The nose of our quadcopter holds a 360 camera and the pilot's camera. Sizes in mm; z from the aircraft's flat underside, x and y from the rotors' middle, nose toward −y.

The 360 camera is 64 × 69 × 25 with 8 corners, 154 g, centred at y −56.5, its lower face at z 0. Its upper lens ring, 36 across, is at (−11.5, −72), and a like one below is at (11.5, −72). It must come out without tools and stay put at 3 g, a 5 N pull. Nothing may pass z −7.5 or 32.5; propeller tips pass at x ±48.9.

Support comes only from two knurled standoffs, 5 across, z 6 to 21, at (±29.5, −14), with a 2 thick deck on top that slides in later from behind. M3 cap screws, their heads 5.5 across and 3 high, hold it to the standoffs. The base plate starts at y −19.1. A board lead 8 wide bows forward to y −21 between z 8 and 16.

The pilot's camera, 14 wide with M2 side threads, tilts from level to 25 degrees up about y −100.5, z 12.5. Its 1 mm lead goes back to the boards at x 24. We build 300 a year.

A pocket, a tilting bay, sleeves and a lead groove inside the pocket in one piece suit powder printing in PA12, which needs no supports or tooling. A softer plastic would let the camera shake, since its middle hangs 42.5 mm ahead of the standoffs.

The pocket has 0.2 mm of play and is open below. A closed rim, 1 mm thick, stops the camera at the top and steps round the lens ring. A 12 mm hook-and-loop strap passes through slots in the side walls and draws the camera up, so no tool is needed.

Two sleeves, 8.4 mm outside, are reamed to 4.9 mm for a press on the standoffs. A tongue above them leaves 0.2 mm over the deck, and its 6.2 mm holes let the screw heads bear on the deck instead of on plastic.

In the nose, pads on two cheeks meet the pilot's camera and clamp it by its M2 screws. The opening flares upward for its tilt. The rear wall is notched from below to come down over the board lead. Four side eyelets stay free.

The model, in CadQuery:

```python
"""Cradle."""

import cadquery as cq

BLOCK_H = 25  # ARM_Z, ARM_TOP and DECK_Z count from 25 below the aircraft's flat underside; the part's own z 0 is that underside
PLATE_T = 3
ARM_T = 3
POST_H = 15
DECK_T = 2
ARM_Z = BLOCK_H + PLATE_T
ARM_TOP = ARM_Z + ARM_T
DECK_Z = ARM_TOP + POST_H
M2_CLEAR = 2.2
WASHER_D = 5
POST_X, POST_Y = 29.5, 14
CAM_W, CAM_L, CAM_T = 64, 69, 25
CAM_Y = -56.5
CAM_CORNER, CAM_EDGE = 8, 3
LENS_X, LENS_Y = 11.5, -15.5  # from the camera's middle; the lower lens lies on the other side
RING_D = 36
CRADLE_H = 26
CRADLE_X = 34.5
CRADLE_BACK = -19.5
NOSE_Y = -109.5
CRADLE_PLAN = [(14, NOSE_Y, 3), (CRADLE_X, -87, 6), (CRADLE_X, -11.5, 4.5), (26, -8, 10), (18, -3.6, 6)]
NOSE_CROWN = 12  # radius of the nose's top
CRADLE_ROUND, CRADLE_CHAMFER = 1.5, 1.1  # top and bottom edges
CAM_PLAY, CAM_LEAD_IN = 0.2, 0.3  # the camera goes in from below
RIM_SIDE, RIM_END = 0.6, 2  # a closed rim lies over the camera's edge and takes a landing on the lower dome
CAM_STRAP_Y = -45
CAM_STRAP_T = 0.8
CAM_STRAP_BAR, CAM_STRAP_SLOT = 6, (13, 1.6)  # it turns round the foot of each side wall, through a slot
SLEEVE_D, SLEEVE_BORE = 8.4, 4.9  # the front standoffs are pressed into the reamed bores and carry the nose
DECK_PLAY = 0.2  # the deck slides in between tongue and sleeves
HEAD_HOLE = 6.2  # the screws' heads pass the tongue and bear on the deck, so that no plastic is clamped
NOSE_WINDOW = [(8.8, 3.2, 3), (27.6, 3.2, 6), (27.6, 18, 1.5), (8.8, 18, 5)]  # x, z, radius
NOSE_POCKET = [(11, -97.5, 1), (22.5, -97.5, 0.8), (11, -108, 1.5)]
NOSE_STEP, NOSE_STEP_DEEP = [(9.2, -97.5, 0.8), (13, -97.5, 0), (13, -104, 0), (9.2, -104, 0)], 1.2  # beside each pocket
EYE_W, EYE_R, EYE_TOPS = 13.2, 5, [(-99, 21), (-111, 27.5)]  # the opening for the pilot's lens flares upward: y, top
BAY_W, BAY_Z, BAY_FRONT, BAY_CROWN = 14.4, (3, 21.4), -108.3, 6.5
EYELET_YS, EYELET_X, EYELET_Z = (-85, -36), 35, 8
EYELET_D, EYELET_BORE, EYELET_T = 6, 3.8, 2
GROOVE_Z, GROOVE_H, GROOVE_DEEP = 15.5, 2, 1.2  # for the pilot camera's lead
LEAD_WINDOW_X, LEAD_WINDOW = 24, (9, 4)
STACK_NOTCH = (14, 18)  # open below, so that it comes down over the lead between the boards
PILOT_Y = -100.5
PILOT_W = 14
CHEEK_PAD_D = 7  # each pivot screw and its washer clamp a cheek to the camera, which keeps the tilt
POSTS = [(side * POST_X, end * POST_Y) for end in (-1, 1) for side in (1, -1)]


def outline(corners):
    """A polygon through (x, y, radius), each corner rounded by its radius."""
    points = [corner[:2] for corner in corners]
    shape = cq.Sketch().polygon(points + points[:1])
    for x, y, radius in corners:
        if radius:
            shape = shape.vertices(cq.selectors.NearestToPointSelector((x, y, 0))).fillet(radius).reset()
    return shape


def rounded_rect(width, height, radius):
    return cq.Sketch().rect(width, height).vertices().fillet(radius).reset()


def with_other_side(corners):
    return corners + [(-x, y, r) for x, y, r in reversed(corners)]


pocket_front = CAM_Y - CAM_L / 2
crown_y = NOSE_Y - 0.2 + NOSE_CROWN
sleeve_z, tongue_z = ARM_TOP - BLOCK_H, DECK_Z + DECK_T + DECK_PLAY - BLOCK_H
pocket = (
    cq.Workplane(origin=(0, CAM_Y, 0))
    .placeSketch(rounded_rect(CAM_W + 2 * CAM_PLAY, CAM_L + 2 * CAM_PLAY, CAM_CORNER + CAM_PLAY))
    .extrude(CAM_T)
    .faces(">Z")
    .edges()
    .fillet(CAM_EDGE + CAM_PLAY)
)

side_view = (
    cq.Workplane("YZ")
    .workplane(offset=-2 * CRADLE_X)
    .placeSketch(outline([(NOSE_Y - 0.2, -1, 0), (0, -1, 0), (0, CRADLE_H, 0), (NOSE_Y - 0.2, CRADLE_H, NOSE_CROWN)]))
    .extrude(4 * CRADLE_X)
)
cradle = (
    cq.Workplane()
    .placeSketch(outline(with_other_side(CRADLE_PLAN)))
    .extrude(CRADLE_H)
    .intersect(side_view)
    .edges()
    .filter(lambda e: e.BoundingBox().zmin > 1 and abs(e.Center().y - crown_y) + abs(e.Center().x) > 0.1)
    .fillet(CRADLE_ROUND)
    .faces("<Z")
    .edges()
    .chamfer(CRADLE_CHAMFER)
)

# Behind the rear wall only the tongue and the two sleeves are left
cradle = cradle.cut(
    cq.Workplane(origin=(0, CRADLE_BACK, 0)).box(3 * CRADLE_X, -2 * CRADLE_BACK, tongue_z, centered=(True, False, False))
)
for x, y in POSTS[:2]:
    sleeve = (
        cq.Workplane(origin=(0, 0, sleeve_z))
        .moveTo(x - SLEEVE_D / 2, CRADLE_BACK)
        .lineTo(x - SLEEVE_D / 2, y)
        .threePointArc((x, y + SLEEVE_D / 2), (x + SLEEVE_D / 2, y))
        .lineTo(x + SLEEVE_D / 2, CRADLE_BACK)
        .close()
        .extrude(POST_H - DECK_PLAY)
    )
    cradle = (
        cradle.union(sleeve)
        .cut(cq.Workplane(origin=(x, y, tongue_z)).circle(HEAD_HOLE / 2).extrude(CRADLE_H - tongue_z))
        .cut(cq.Workplane(origin=(x, y, sleeve_z)).circle(SLEEVE_BORE / 2).extrude(POST_H))
        .cut(cq.Workplane(obj=cq.Solid.makeCone(SLEEVE_BORE / 2 + 0.5, SLEEVE_BORE / 2, 0.5, cq.Vector(x, y, sleeve_z))))
    )

# Eyelets
for y in EYELET_YS:
    for x in (EYELET_X, -EYELET_X):
        cradle = cradle.union(
            cq.Workplane("XZ", origin=(x, y + EYELET_T / 2, EYELET_Z))
            .circle(EYELET_D / 2)
            .circle(EYELET_BORE / 2)
            .extrude(EYELET_T)
        )

# Pocket for the 360 camera, its lead-in, and the opening in the rim, which steps round the lens ring
cradle = cradle.cut(pocket)
lead_in = [
    rounded_rect(CAM_W + 2 * play, CAM_L + 2 * play, CAM_CORNER + play).moved(cq.Location((0, 0, z)))
    for z, play in ((0, CAM_PLAY + CAM_LEAD_IN), (CAM_LEAD_IN, CAM_PLAY))
]
cradle = cradle.cut(cq.Workplane(origin=(0, CAM_Y, 0)).placeSketch(*lead_in).loft())
cradle = cradle.cut(
    cq.Workplane(origin=(0, CAM_Y, CRADLE_H - CAM_T / 2))
    .placeSketch(rounded_rect(CAM_W - 2 * RIM_SIDE, CAM_L - 2 * RIM_END, CAM_CORNER - RIM_SIDE))
    .extrude(CAM_T / 2)
)
cradle = cradle.cut(
    cq.Workplane(origin=(-LENS_X, CAM_Y + LENS_Y, CRADLE_H - CAM_T / 2)).circle(RING_D / 2 + 0.3).extrude(CAM_T / 2)
)

# The camera strap's way: up behind the foot of each side wall, and out through a slot
cradle = cradle.cut(
    cq.Workplane(origin=(0, CAM_STRAP_Y, 0))
    .box(CAM_W + 2 * CAM_STRAP_T, CAM_STRAP_SLOT[0], CAM_STRAP_BAR, centered=(True, True, False))
)
cradle = cradle.cut(
    cq.Workplane(origin=(0, CAM_STRAP_Y, CAM_STRAP_BAR)).box(3 * CRADLE_X, *CAM_STRAP_SLOT, centered=(True, True, False))
)

# Nose: two windows, two pockets from above, the pilot camera's bay
for side in (1, -1):
    cradle = cradle.cut(
        cq.Workplane("XZ", origin=(0, pocket_front + CAM_CORNER, 0))
        .placeSketch(outline([(side * x, z, r) for x, z, r in NOSE_WINDOW]))
        .extrude(30)
    )
    cradle = cradle.cut(
        cq.Workplane(origin=(0, 0, CAM_T / 2))
        .placeSketch(outline([(side * x, y, r) for x, y, r in NOSE_POCKET]))
        .extrude(CRADLE_H)
    )
    cradle = cradle.cut(
        cq.Workplane(origin=(0, 0, CRADLE_H - NOSE_STEP_DEEP))
        .placeSketch(outline([(side * x, y, r) for x, y, r in NOSE_STEP]))
        .extrude(CRADLE_H)
    )
bay = [
    (BAY_FRONT, BAY_Z[0], 2),
    (pocket_front + 1, BAY_Z[0], 0),
    (pocket_front + 1, BAY_Z[1], 0),
    (BAY_FRONT, BAY_Z[1], BAY_CROWN),
]
cradle = cradle.cut(cq.Workplane("YZ", origin=(-BAY_W / 2, 0, 0)).placeSketch(outline(bay)).extrude(BAY_W))
eye = [
    rounded_rect(EYE_W, top - BAY_Z[0], EYE_R).moved(cq.Location((0, (top + BAY_Z[0]) / 2, -y)))
    for y, top in EYE_TOPS
]
cradle = cradle.cut(cq.Workplane("XZ").placeSketch(*eye).loft())
for side in (1, -1):
    cheek_pad = cq.Solid.makeCone(
        CHEEK_PAD_D / 2,
        CHEEK_PAD_D / 2 + 0.5,
        (BAY_W - PILOT_W) / 2,
        cq.Vector(side * PILOT_W / 2, PILOT_Y, CAM_T / 2),
        cq.Vector(side, 0, 0),
    )
    cradle = cradle.union(cq.Workplane(obj=cheek_pad))
cradle = cradle.cut(
    cq.Workplane("YZ", origin=(-PILOT_W, PILOT_Y, CAM_T / 2)).circle(M2_CLEAR / 2).extrude(2 * PILOT_W)
)
for side in (1, -1):
    cradle = cradle.cut(
        cq.Workplane("YZ", origin=(side * NOSE_WINDOW[0][0], PILOT_Y, CAM_T / 2))
        .circle(WASHER_D / 2 + 0.3)
        .extrude(side * 3)
    )  # seats for the washers

# The lead's way: a notch in the cheek, a groove along the +x wall, a window through the rear wall to the boards
cradle = cradle.cut(cq.Workplane(origin=(BAY_W / 2, pocket_front, CAM_T / 2)).box(6, 8, 8))
groove = (
    rounded_rect(
        CAM_W + 2 * (CAM_PLAY + GROOVE_DEEP),
        CAM_L + 2 * (CAM_PLAY + GROOVE_DEEP),
        CAM_CORNER + CAM_PLAY + GROOVE_DEEP,
    )
    .push([(LEAD_WINDOW_X - CAM_W / 2, 0)])
    .rect(CAM_W, 2 * CAM_L, mode="s")
    .reset()
)
cradle = cradle.cut(
    cq.Workplane(origin=(0, CAM_Y, GROOVE_Z - GROOVE_H / 2)).placeSketch(groove).extrude(GROOVE_H)
)
cradle = cradle.cut(
    cq.Workplane("XZ", origin=(LEAD_WINDOW_X, CRADLE_BACK + 1.5, GROOVE_Z))
    .placeSketch(rounded_rect(*LEAD_WINDOW, 1))
    .extrude(7)
)
cradle = cradle.cut(
    cq.Workplane("XZ", origin=(0, CRADLE_BACK + 1.5, 0))
    .placeSketch(rounded_rect(STACK_NOTCH[0], 2 * STACK_NOTCH[1], 3))
    .extrude(7)
)

result = cradle
```
